Forty surgical robot carts a year need a chassis that carries 150 kg on four castors, whose wheels trail 38 mm, and keeps the cart steady when its arm reaches out with up to 54 Nm of overhang. From the cart's middle, castor stems with 12 mm of M12 thread enter from below at ±330 mm lengthwise and ±283 mm across; a frame bolts on top with M8 at -137 and +103 by ±181 mm, a transformer with one M8 at -17, -90, and a backup supply with M5 at -57 and +23 by 7.5 and 172.5 mm. A cover is held from below by M5 screws at -235 and +205 by ±130 mm and leaves 37 mm round each stem's centre, and the chassis must be earthed.

A single 20 mm plate of S235 does the work of a frame and of ballast. It weighs about 52 kg and lies below everything it carries, so the arm's overhang moves the cart's centre of mass less.

Strength isn't what sets the thickness. On an uneven floor two castors may carry the cart, 736 N each; 100 mm in from the stem, where the lobe is about 106 mm wide, the 138 mm lever to a wheel trailed outward gives only 14 MPa. The thickness does give the M12 stems full thread without welded nuts.

The outline is a waisted rectangle with a tapered lobe to each castor, rounded at 35 mm about the stem to stay inside the cover. Overall it is 730 × 636 mm.

It is laser cut, then drilled and tapped right through, so castors, frame and supplies need no nuts; the cover's screws pass through clear holes. Both rims are chamfered 0.5 mm so that the powder coat holds on the edges. The M5 earth thread keeps a bare land in the coat.

The part in FreeCAD (millimetres):

```python
"""Cart base plate."""

import math

import FreeCAD as App
import Part
from FreeCAD import Vector

WALL = 4
BOSS = (24, 20)  # diameter and length
PLATE_INSET = 9
PLATE_EDGE = 0.5  # chamfer round both faces of a base plate


class CART:
    stems = (330, 283)
    lobe = 44
    waist = (-280, 280, 284)
    root = 70
    throat = 70
    half = 265
    # the sizes from here on lie inside
    plate = 20
    pillars = ((-235, 130), (205, 130))
    post = (40, 4)
    posts = (-177, 143)
    post_y = half - WALL - BOSS[1] - post[0] / 2


BACKUP = (220, 150, 135)
BACKUP_AT, TRANSFORMER_AT = (-17, 90), (-17, -90)


class EARS:
    """Ears of the backup supply."""

    reach = 15
    pitch = 80


CLEAR = {5: 5.5}
X, Y, Z = Vector(1, 0, 0), Vector(0, 1, 0), Vector(0, 0, 1)


def cos(angle):
    return math.cos(math.radians(angle))


def sin(angle):
    return math.sin(math.radians(angle))


def grid(xs, ys):
    """Spots at each of these coordinates."""
    return [Vector(x, y, 0) for x in xs for y in ys]


def both(size):
    return size, -size


def drill(part, depth, holes):
    """Cuts the holes, given as spots and diameter, through the part."""
    tools = [Part.makeCylinder(d / 2, depth + 2, spot - Z) for spots, d in holes for spot in spots]
    return part.cut(tools)


def base_outline(U, inset=0):
    """A rectangle with a tapered lobe over each castor."""
    _, front, half = U.waist
    tip = Vector(U.stems[0], U.stems[1], 0)
    root = Vector(front - U.root, half - 70, 0)
    along = (tip - root).normalize()
    across = Z.cross(along)
    # the inset narrows the waist and the lobes, and widens the throats
    front, half = front - inset, half - inset
    lobe, throat = U.lobe - inset, U.throat + inset

    # outward normals of the two flanks of a lobe, and the throats beside them
    low = along * sin(10) - across * cos(10)
    high = along * sin(10) + across * cos(10)
    x = front + throat
    y = tip.y + (lobe + throat - (x - tip.x) * low.x) / low.y
    low_centre = Vector(x, y, 0)
    y = half + throat
    x = tip.x + (lobe + throat - (y - tip.y) * high.y) / high.x
    high_centre = Vector(x, y, 0)

    points = [
        low_centre - X * throat,
        low_centre - (X + low).normalize() * throat,
        low_centre - low * throat,
        tip + low * lobe,
        tip + along * lobe,
        tip + high * lobe,
        high_centre - high * throat,
        high_centre - (Y + high).normalize() * throat,
        high_centre - Y * throat,
    ]
    edges = []
    for sx in (1, -1):
        for sy in (1, -1):
            p = [Vector(sx * v.x, sy * v.y, 0) for v in points]
            edges += [
                Part.Arc(p[0], p[1], p[2]).toShape(),
                Part.LineSegment(p[2], p[3]).toShape(),
                Part.Arc(p[3], p[4], p[5]).toShape(),
                Part.LineSegment(p[5], p[6]).toShape(),
                Part.Arc(p[6], p[7], p[8]).toShape(),
            ]
    y, x = points[0].y, points[-1].x
    for side in (1, -1):
        edges.append(Part.makeLine(Vector(side * front, -y, 0), Vector(side * front, y, 0)))
        edges.append(Part.makeLine(Vector(-x, side * half, 0), Vector(x, side * half, 0)))
    return Part.Face(Part.Wire(Part.sortEdges(edges)[0]))


def foot_spots(U):
    inward = U.post[0] / 2 + 20
    return grid((U.posts[0] + inward, U.posts[1] - inward), both(U.post_y - inward))


def ear_spots(at, size):
    return grid([at[0] + x for x in both(EARS.pitch / 2)], [at[1] + y for y in both((size[1] + EARS.reach) / 2)])


def earth_spot(U):
    return Vector(U.posts[0] + U.post[0] / 2 + 18, 0, 0)


def plate_holes(U):
    """Castor stems, cover pillars, and what stands on the plate."""
    return [
        (grid(both(U.stems[0]), both(U.stems[1])), 12),
        ([Vector(x, side * y, 0) for x, y in U.pillars for side in (1, -1)], CLEAR[5]),
        (foot_spots(U), 8),
        ([earth_spot(U)], 5),
        (ear_spots(BACKUP_AT, BACKUP), 5),
        ([Vector(*TRANSFORMER_AT, 0)], 8),
    ]


U = CART

plate = base_outline(U, PLATE_INSET).extrude(Z * U.plate)
plate = plate.makeChamfer(PLATE_EDGE, [edge for edge in plate.Edges if edge.BoundBox.ZLength < 0.1])
plate = drill(plate, U.plate, plate_holes(U))

result = plate
Part.show(result)
```
